Two of these pieces close from both sides round a steel motor tooth and keep its coil off the steel. The tooth is 6.4 mm wide and 63 mm long; measured from the motor's axis, its shoe ends at 25.2 mm and the yoke begins at 35.4 mm, and the next tooth stands 30 degrees away. The coil has three layers of eight turns of 0.9 mm wire at 0.92 mm pitch, and its start comes in from the yoke side at one end. A circuit board rests on the piece's end, 39 mm from the tooth's middle. The winding runs at 200 V and about 110 °C and is later potted; 480,000 pieces are needed a year.

At 480,000 a year, one moulded shape for both halves saves a second tool. A peg at one end and a notch at the other let a piece mate with its turned-over twin.

PPS-GF40 stands the winding's heat and fills thin walls. The flanks are 0.8 mm, with 0.05 mm of play on the tooth, since every tenth here is taken from the copper. Between 0.85 mm cheeks, 8.3 mm remain for the wire's 8 x 0.92 + 0.9 = 8.26 mm.

The inner cheek reaches 6.6 mm from the tooth's centreline and just clears its neighbour; the outer one has room for 8.5 mm. The ends are half round, so the wire never bends over a sharp corner, and hollow, which keeps the wall even. A groove in the outer cheek lets the wire's start in. It is cut at both ends, so either way up works.

CAD program (FreeCAD, mm):

```python
"""Insulator. Half a coil former, about the middle of its tooth; two of them close round it, peg in notch."""

import math

import FreeCAD as App
import Part
from FreeCAD import Vector

LEAD_IN = 0.5
EDGE_BREAK = 0.3
LEAST_DRAFT = 0.5
STATOR_D = 80
STACK_L = 63
TOOTH_W = 6.4
SHOE_X, YOKE_X = 25.2, 35.4
INSULATOR_T, CHEEK_T, INSULATOR_R = 0.8, 0.85, 0.4  # the inside radius is under the wire's
INSULATOR_PLAY, FLANK_PLAY, STACK_PLAY = 0.1, 0.05, 0.3  # on each side
INSULATOR_L, INNER_CHEEK, OUTER_CHEEK = 78, 6.6, 8.5
PEG_W, PEG_L, START_GROOVE_W = 2.4, 1.2, 4.8
COIL_X = (SHOE_X + YOKE_X) / 2
COIL_END = STACK_L / 2 + STACK_PLAY


def drafted_wall(x, length, width, height, draft):
    inset = height * math.tan(math.radians(draft))
    return Part.makeWedge(
        x - length / 2, 0, -width / 2, -width / 2 + inset, x - length / 2 + inset,
        x + length / 2, height, width / 2, width / 2 - inset, x + length / 2 - inset,
    )


x0, x1 = SHOE_X + INSULATOR_PLAY, YOKE_X - INSULATOR_PLAY
flank, end = TOOTH_W / 2 + FLANK_PLAY, COIL_END

x = x0 + CHEEK_T
z = end + INSULATOR_T
half_chord = math.sqrt(flank**2 - INSULATOR_T**2)
a, b = Vector(x, -half_chord, z), Vector(x, half_chord, z)
profile = Part.Wire([
    Part.Arc(a, Vector(x, 0, end + flank), b).toShape(),
    Part.LineSegment(b, a).toShape(),
])
hollow_end = Part.Face(profile).extrude(Vector(x1 - x0 - 2 * CHEEK_T, 0, 0))
hollow_end = hollow_end.makeFillet(INSULATOR_R, hollow_end.Edges)
hollow_ends = [hollow_end, hollow_end.mirror(Vector(0, 0, 0), Vector(0, 0, 1))]

x = x0 + CHEEK_T / 2
r = flank + INSULATOR_T
m = r * math.sqrt(0.5)
a, b = Vector(x, 0, -end - r), Vector(x, r, -end)
c, d = Vector(x, r, end), Vector(x, 0, end + r)
profile = Part.Wire([
    Part.Arc(a, Vector(x, m, -end - m), b).toShape(),
    Part.LineSegment(b, c).toShape(),
    Part.Arc(c, Vector(x, m, end + m), d).toShape(),
    Part.LineSegment(d, a).toShape(),
])
insulator = Part.Face(profile).extrude(Vector(x1 - x0 - CHEEK_T, 0, 0))
cheeks = [
    drafted_wall(x, CHEEK_T, INSULATOR_L, reach, LEAST_DRAFT)
    for x, reach in ((x0 + CHEEK_T / 2, INNER_CHEEK), (x1 - CHEEK_T / 2, OUTER_CHEEK))
]
insulator = insulator.multiFuse(cheeks).removeSplitter()
roots = [
    e for e in insulator.Edges
    if LEAD_IN < e.CenterOfMass.y < flank + INSULATOR_T + LEAD_IN
    and abs(e.CenterOfMass.z) < INSULATOR_L / 2 - LEAD_IN
    and abs(e.CenterOfMass.x - COIL_X) > 1
]
insulator = insulator.makeFillet(INSULATOR_R, roots)
insulator = insulator.cut(hollow_ends)

# Room for the tooth; its rounded mouths lead in between shoe and yoke
room = Part.makeBox(STATOR_D, 2 * flank, 2 * end, Vector(0, -flank, -end))
room = room.makeFillet(INSULATOR_R, [e for e in room.Edges if abs(e.Length - STATOR_D) < 0.01])
insulator = insulator.cut(room)
mouths = [
    e for e in insulator.Edges
    if abs(e.CenterOfMass.y - flank) < EDGE_BREAK and e.Length > STACK_L / 2
]
insulator = insulator.makeFillet(INSULATOR_R + INSULATOR_T, mouths)

peg = Part.makeBox(PEG_W, 2 * PEG_L, INSULATOR_T, Vector(COIL_X - PEG_W / 2, -PEG_L, end))
insulator = insulator.fuse(peg).removeSplitter()
notch_w, notch_l = PEG_W + 2 * INSULATOR_PLAY, PEG_L + INSULATOR_PLAY
notch = Part.makeBox(
    notch_w, 2 * notch_l, INSULATOR_T, Vector(COIL_X - notch_w / 2, -notch_l, -end - INSULATOR_T)
)
insulator = insulator.cut(notch)

# Groove for the start of the wire
groove_l = INSULATOR_L - 2 * (end + flank + INSULATOR_T) + 2 * INSULATOR_PLAY
groove_d = CHEEK_T + INSULATOR_R
grooves = [
    Part.makeBox(
        2 * groove_d, START_GROOVE_W, groove_l,
        Vector(x1 - groove_d, -START_GROOVE_W / 2, z - groove_l / 2),
    )
    for z in (INSULATOR_L / 2, -INSULATOR_L / 2)
]
insulator = insulator.cut(grooves)

result = insulator.removeSplitter()
Part.show(result)
```
